In a pneumatic swivel drive this vane turns air pressure into torque on a steel shaft, swinging 136 degrees each way at up to 2,000 degrees per second. The shaft offers a band of 46 teeth, module 0.7, 33.6 mm across and 22 mm long, with plain 30 mm lands on both sides; the chamber, centred on the band, is 96 mm in bore and 35 mm long, and a fixed divider's seal rubs on the vane's hub at 39 mm diameter. A soft seal will be moulded on afterwards and must fill the gap to the chamber at the tip and both ends, while one side of the vane sees 8 bar and the other none; 1,000 are made a year.

Moulding the vane straight onto the toothed band gives a joint without play or fasteners, so I use PBT-GF30 with the finished shaft as an insert.

The blade reaches 45 mm from the axis and is 30 mm long. That leaves 3 mm at the tip and 2.5 mm at each end for the seal. A tongue, 1.8 mm wide and 1 mm high, runs round the edge and anchors it.

At 8 bar the root carries 0.8 × 35 × 28.5²/2 = 11.4 N m. A solid 13 mm blade would sink and warp as it cools, so six pockets enter from each end and leave three walls, about 2, 4 and 2 mm thick, with a 2.4 mm floor at mid-length. The root stress is then about 18 MPa, and a 6 mm radius spreads it into the hub.

Draft runs both ways from the middle, where the mould parts.

The part in CadQuery (millimetres):

```python
"""Vane."""

import math
import cadquery as cq

DRAFT, HUB_DRAFT = 0.5, 0.7
HUB_D = 39
CHAMBER_L = 35
LAND_D = 30
BAND_MODULE, BAND_TEETH, BAND_L = 0.7, 46, 22  # the vane is moulded on these teeth
BAND_D = BAND_MODULE * (BAND_TEETH + 2)
FLANK_ANGLE = 25
BLADE_T, BLADE_R, VANE_L, BLADE_ROOT_R, BLADE_TIP_R = 13, 45, 30, 6, 1
MID_WALL, CELL_W, CELL_L, CELL_PITCH, CELLS, CELLS_R, CELL_FLOOR = 4, 2.3, 6.2, 8, 3, 31.5, 2.4
CELL_CORNER_R = 0.8
TONGUE_W, TONGUE_H = 1.8, 1


def tan(degrees):
    return math.tan(math.radians(degrees))


def polar(r, angle):
    return r * math.cos(math.radians(angle)), r * math.sin(math.radians(angle))


def band_outline():
    """Involute teeth; a gap lies on +y."""
    pitch_r = BAND_MODULE * BAND_TEETH / 2
    base_r, root_r = pitch_r * math.cos(math.radians(FLANK_ANGLE)), pitch_r - 1.25 * BAND_MODULE

    def half(r):
        roll = math.acos(base_r / r)
        return math.degrees(math.pi / 2 / BAND_TEETH + tan(FLANK_ANGLE) - math.radians(FLANK_ANGLE) - math.tan(roll) + roll)

    flank = [(r, half(r)) for r in (root_r, pitch_r, BAND_D / 2)]
    middles = [90 + (k + 0.5) * 360 / BAND_TEETH for k in range(BAND_TEETH)]
    teeth = [[polar(r, middle - a) for r, a in flank] + [polar(r, middle + a) for r, a in flank[::-1]] for middle in middles]
    section = cq.Workplane("XY").moveTo(*teeth[0][0])
    for middle, tooth, following in zip(middles, teeth, teeth[1:] + teeth[:1]):
        section = (
            section.threePointArc(tooth[1], tooth[2])
            .threePointArc(polar(BAND_D / 2, middle), tooth[3])
            .threePointArc(tooth[4], tooth[5])
            .lineTo(*following[0])
        )
    return section.close()


def blade_outline():
    """Hub circle and blade, with rounded root and tip."""
    hub_r, side = HUB_D / 2, BLADE_T / 2
    root_x = side + BLADE_ROOT_R
    root_y = -math.sqrt((hub_r + BLADE_ROOT_R) ** 2 - root_x**2)
    hub_x, hub_y = (c * hub_r / (hub_r + BLADE_ROOT_R) for c in (root_x, root_y))
    return (
        cq.Workplane("XY")
        .moveTo(-hub_x, hub_y)
        .threePointArc((0, hub_r), (hub_x, hub_y))
        .tangentArcPoint((side, root_y), relative=False)
        .lineTo(side, BLADE_TIP_R - BLADE_R)
        .tangentArcPoint((side - BLADE_TIP_R, -BLADE_R), relative=False)
        .lineTo(BLADE_TIP_R - side, -BLADE_R)
        .tangentArcPoint((-side, BLADE_TIP_R - BLADE_R), relative=False)
        .lineTo(-side, root_y)
        .tangentArcPoint((-hub_x, hub_y), relative=False)
        .close()
    )


def make_vane():
    """Moulded round the shaft's toothed band; its middle is at z = 0."""
    band = band_outline().extrude(BAND_L / 2, both=True)
    tongue = (
        cq.Workplane("XY")
        .moveTo(0, -BLADE_R - TONGUE_H)
        .rect(TONGUE_W, BLADE_R + 2 * TONGUE_H - HUB_D / 2, centered=(True, False))
        .extrude(VANE_L / 2 + TONGUE_H, taper=DRAFT)
    )
    cells = (
        cq.Workplane("XY", origin=(0, -CELLS_R, VANE_L / 2))
        .rarray(MID_WALL + CELL_W, CELL_PITCH, 2, CELLS)
        .rect(CELL_W - 2 * CELL_CORNER_R, CELL_L - 2 * CELL_CORNER_R)
        .offset2D(CELL_CORNER_R)
        .extrude(-(VANE_L - CELL_FLOOR) / 2, taper=DRAFT)
    )
    return (
        blade_outline()
        .extrude(VANE_L / 2, taper=HUB_DRAFT)
        .union(tongue)
        .cut(cells)
        .mirror("XY", union=True)
        .cut(cq.Workplane("XY").cylinder(CHAMBER_L, LAND_D / 2))
        .cut(band)
    )


result = make_vane()
```
